Background: a 6 kg drone without wheels slides to a stop on its foam belly, several times a day. This part takes the wear.

Datum: the nose's tip; y aft, z up from the chord plane.

- The belly is gently curved, lowest at z −67. The part of it below z −59 touches the ground; it is some 170 mm wide and ends about y 585.
- A launch recess in the belly ends at about y 170 and must stay open.
- A camera looks down through a round window, 64 mm in diameter, centred at y 310, with its faces at z −59 and z −61. The foam around it forms a well with sides at 10°. Grass must not tear at the well's edge.
- It should add next to nothing in weight or depth.
- Yearly need: 2,000.

Sliding on stubble is wear, not bending, so a thin polycarbonate skin glued to the foam is enough. It is vacuum formed over a copy of the belly.

The skin, with its adhesive, is 0.5 mm thick. It covers the belly below z −59, which meets the ground, and starts at about y 145, where the belly rises above that height. Its front and side edges at z −59 lie about 8 mm above the lowest line, out of the slide's way.

A skin that started behind the launch recess, at y 178, would have its front edge at about z −63, facing the slide, so stubble could catch it and peel the skin; and the foam ahead of it, below z −59 from about y 145, would stay bare. So the skin runs forward on both sides of the recess. At the recess's rear end, about y 170, a plain edge would face the slide too, so the skin turns up and lines the recess's wall as far as z −59. The lining takes about 0.5 mm from each side of the recess, which stays open, and the wall's slope of 25° lets the sheet leave its tool.

Round the window the skin turns up and lines the well's side, so no bare foam edge faces the grass. The lining leaves 65 mm at the top, 0.5 mm clear of the window all round, and opens downward at 10°, which also lets the sheet leave its tool. The bottoms of the well and of the recess are trimmed off together with the rim.

CAD program (CadQuery, mm):

```python
"""Belly skid."""

import math
import cadquery as cq

REACH = 90  # how far below the chord plane the block that cuts out the belly extends
GLUE = 0.05  # bond line
EDGE = 1.5  # half of the trailing edge
CHORDS = [1 - math.cos(math.pi * k / 24) for k in range(13)]
WING_TOP = (0, 0.21, 0.44, 0.65, 0.83, 0.96, 1, 0.9, 0.69, 0.47, 0.29, 0.13, 0)
WING_BOTTOM = (0, 0.27, 0.5, 0.68, 0.81, 0.9, 0.96, 1, 1, 0.95, 0.77, 0.45, 0)
BODY_TOP = (0, 0.13, 0.28, 0.47, 0.66, 0.83, 0.94, 1, 1, 0.91, 0.72, 0.42, 0)
BODY_BOTTOM = (0, 0.15, 0.31, 0.5, 0.7, 0.87, 0.97, 1, 1, 1, 0.95, 0.5, 0)
POD_RISE = (0, 0, 0, 0, 0, 0, 0, 0, 0, 0, 0.06, 0.4, 1)
ROOT = 225
POD_END, THRUST_LINE = 714, -8
DROOP, DROOP_TO = 10, 140
BODY_ROWS = [
    (0, 0, POD_END, 62, 65, 1, 34),
    (15, 5, POD_END, 62, 65, 1, 33.5),
    (28, 15, POD_END, 61, 65, 1, 31),
    (38, 26, POD_END, 60, 64, 1, 25),
    (45, 35, 713, 59, 64, 0.98, 12),
    (52, 45, 704, 58, 63, 0.95, 2),
    (65, 62, 686, 57, 62, 0.88, 0),
    (85, 88, 664, 54, 59, 0.76, 0),
    (110, 116, 646, 47, 49, 0.55, 0),
    (145, 143, 625, 37, 32, 0.24, 0),
    (185, 167, 606, 29, 20, 0.05, 0),
    (ROOT, 187, 604, 27, 16, 0, 0)]
SKIN = 0.5
SKID_FROM = 130  # ahead of the skin's front edge, which lies where the belly rises through SKID_TOP
SKID_TOP = -59
PLY = 3
BATTERY = (96, 68, 58)
BATTERY_FROM = 97
BATTERY_END = BATTERY_FROM + 2 * BATTERY[1]
BATTERY_STOP = (80, 40, 12)
BATTERY_STOPS = 3
PAYLOAD_L = 76
PAYLOAD_Y = BATTERY_END + BATTERY_STOPS * BATTERY_STOP[2] + PLY + PAYLOAD_L / 2
WINDOW_D = 64
WINDOW_DRAFT = 10
HOOK_WELL = (9, 112, 166)  # the launch recess at its roof: half its width, front and back
HOOK_WELL_ROOF = -54
HOOK_WELL_DEEP = 14
HOOK_WELL_R = 6
HOOK_WELL_DRAFT = 25
cos, tan = (lambda a, f=f: f(math.radians(a)) for f in (math.cos, math.tan))


def eased(rows, count):
    """Rows at even steps, on curves that pass through the given ones without overshooting them."""
    steps = [math.dist(a, b) for a, b in zip(rows, rows[1:])]
    rates = [[(v - u) / h for u, v in zip(a, b)] for a, b, h in zip(rows, rows[1:], steps)]
    slopes = [rates[0], *([2 * p * q / (p + q) if p * q > 0 else 0 for p, q in zip(a, b)] for a, b in zip(rates, rates[1:])), rates[-1]]
    out = []
    for i in range(count):
        s, k = i * sum(steps) / (count - 1), 0
        while k < len(steps) - 1 and s > steps[k]:
            s, k = s - steps[k], k + 1
        t, h = s / steps[k], steps[k]
        out.append([(1 + 2 * t) * (1 - t) ** 2 * a + t * (1 - t) ** 2 * h * p + t * t * (3 - 2 * t) * b + t * t * (t - 1) * h * q
                    for a, b, p, q in zip(rows[k], rows[k + 1], slopes[k], slopes[k + 1])])
    return out


def section_points(x, nose, tail, mean, above, below):
    """A section's points, from the trailing edge over the top, round the nose and back underneath."""
    side = lambda heights, way: [cq.Vector(x, nose + s * (tail - nose), mean(s) + way * (h + EDGE * s)) for s, h in zip(CHORDS, heights)]
    return side(above, 1)[::-1] + side(below, -1)[1:]


def body_points(x, nose, tail, crown, keel, share, pod):
    mean = lambda s: -DROOP * max(0, 1 - nose / DROOP_TO) * (1 - s) ** 6
    blend = lambda wing, body, high, rise: [high * (w + share * (b - w)) + rise * p for w, b, p in zip(wing, body, POD_RISE)]
    depth = pod - 2 * THRUST_LINE * math.tanh(pod / 10)
    return section_points(x, nose, tail, mean, blend(WING_TOP, BODY_TOP, crown, pod), blend(WING_BOTTOM, BODY_BOTTOM, keel, depth))


def foil(points):
    """The section through these points."""
    return cq.Wire.assembleEdges([
        cq.Edge.makeSpline(points, parameters=list(range(len(points)))),
        cq.Edge.makeLine(points[-1], points[0])])


def body_skin():
    rows = eased([(-r[0], *r[1:]) for r in BODY_ROWS[:0:-1]] + BODY_ROWS, 41)
    return cq.Workplane(obj=cq.Solid.makeLoft([foil(body_points(*r)) for r in rows]))


def window_well(grow, past):
    """The window lies at its top, out of the ground's reach; the skid lines its side."""
    r = WINDOW_D / 2 + 0.5 + grow - past * tan(WINDOW_DRAFT)
    length = 12 + past
    return cq.Solid.makeCone(r, r + length * tan(WINDOW_DRAFT), length,
                             cq.Vector(0, PAYLOAD_Y, SKID_TOP + past), cq.Vector(0, 0, -1))


def launch_well(inset):
    """The launch recess, drawn in by the inset; the skin lines its wall. Its front end lies ahead of the skin, and is left square."""
    half, front, back = HOOK_WELL
    x, y = half - HOOK_WELL_R, back - HOOK_WELL_R  # the centre of a rear corner

    def rim(h):
        r = HOOK_WELL_R + h * tan(HOOK_WELL_DRAFT) - inset
        k = r * cos(45)
        return (
            cq.Workplane("XY", origin=(0, 0, HOOK_WELL_ROOF - h))
            .moveTo(x + r, front)
            .lineTo(x + r, y)
            .threePointArc((x + k, y + k), (x, y + r))
            .lineTo(-x, y + r)
            .threePointArc((-x - k, y + k), (-x - r, y))
            .lineTo(-x - r, front)
            .close()
            .val()
        )

    return cq.Solid.makeLoft([rim(0), rim(HOOK_WELL_DEEP)], True)


def belly_form(body, grow, top, past=0):
    below = (
        cq.Workplane("XY", origin=(-150, SKID_FROM - past, -REACH))
        .box(300, 700 - SKID_FROM + past, top + REACH, centered=False)
    )
    return (
        body.translate((0, 0, -GLUE - grow))
        .intersect(below)
        .cut(window_well(SKIN - grow, 3))
        .cut(launch_well(GLUE + grow))
    )


body = body_skin()
result = belly_form(body, SKIN, SKID_TOP).cut(belly_form(body, 0, SKID_TOP + 1, 1))
```
